- Joins a piston rod to two rollers that drive a gripper's fingers.
- Datum: the side of the rod where the pin enters; depths run from there through the rod.
- Rod: aluminium, round, 7.4 across, with a 2.05 cross hole. Its cheeks fill depths 0 to 1.4 and 6.0 to 7.4.
- Rollers: two, with 2.1 bores, loaded at depths 2.8 and 4.6. They turn on the pin.
- Load: 60 N on each roller, reversing, up to 150 times a minute; 121 N on one if a finger jams.
- Room: 5.2 beyond the rod on both sides.
- It must not work its way out, yet has to come apart for service. Fitted by hand from one side.
- 10,000 a year.

Pressing a 2 mm pin into thin aluminium cheeks would strain them and spoil the hole at the first service. I give the pin a 3.2 head on one side and a groove for a bought E-ring on the other. The groove starts 7.65 under the head and is 0.05 wider than the ring, so there is 0.3 of end play across the 7.4 rod.

Bending is worst with one finger jammed. The cheeks' middles are 6 apart, and 121 N acts 2.1 from the nearer one: 121 × 2.1 × 3.9 / 6 / (π × 2³ / 32) = 210 MPa. C45 carries that, and hardening gives the rollers a surface to run on.

Head, shank and groove are turned in one go from rod, then the pin is hardened and ground. It is 9 long under the head and chamfered by 0.3 at the tip, which finds its way through both rollers.

CAD program (CadQuery, mm):

```python
"""Centre pin."""

import cadquery as cq

LEAD_IN = 0.3
CENTRE_HOLE = 2.05
CENTRE_PIN_D = 2
CENTRE_PIN_L = 9
CENTRE_HEAD_D = 3.2
CENTRE_HEAD_H = 0.8
E_RING_AT = 7.65  # from under the pin's head
E_RING_GROOVE = 1.5  # DIN 6799 1.5
E_RING_T = 0.4
E_RING_SLOT = E_RING_T + 0.05


def groove(inner, outer, z, width):
    """A square groove round the z axis."""
    return cq.Workplane("XY", origin=(0, 0, z)).circle(outer / 2).circle(inner / 2).extrude(width)


pin = (
    cq.Workplane("XY")
    .circle(CENTRE_HEAD_D / 2)
    .extrude(-CENTRE_HEAD_H)
    .faces(">Z")
    .workplane()
    .circle(CENTRE_PIN_D / 2)
    .extrude(CENTRE_PIN_L)
    .faces("<Z or >Z")
    .edges()
    .chamfer(LEAD_IN)
    .cut(groove(E_RING_GROOVE, CENTRE_HOLE, E_RING_AT, E_RING_SLOT))
)

result = pin
```
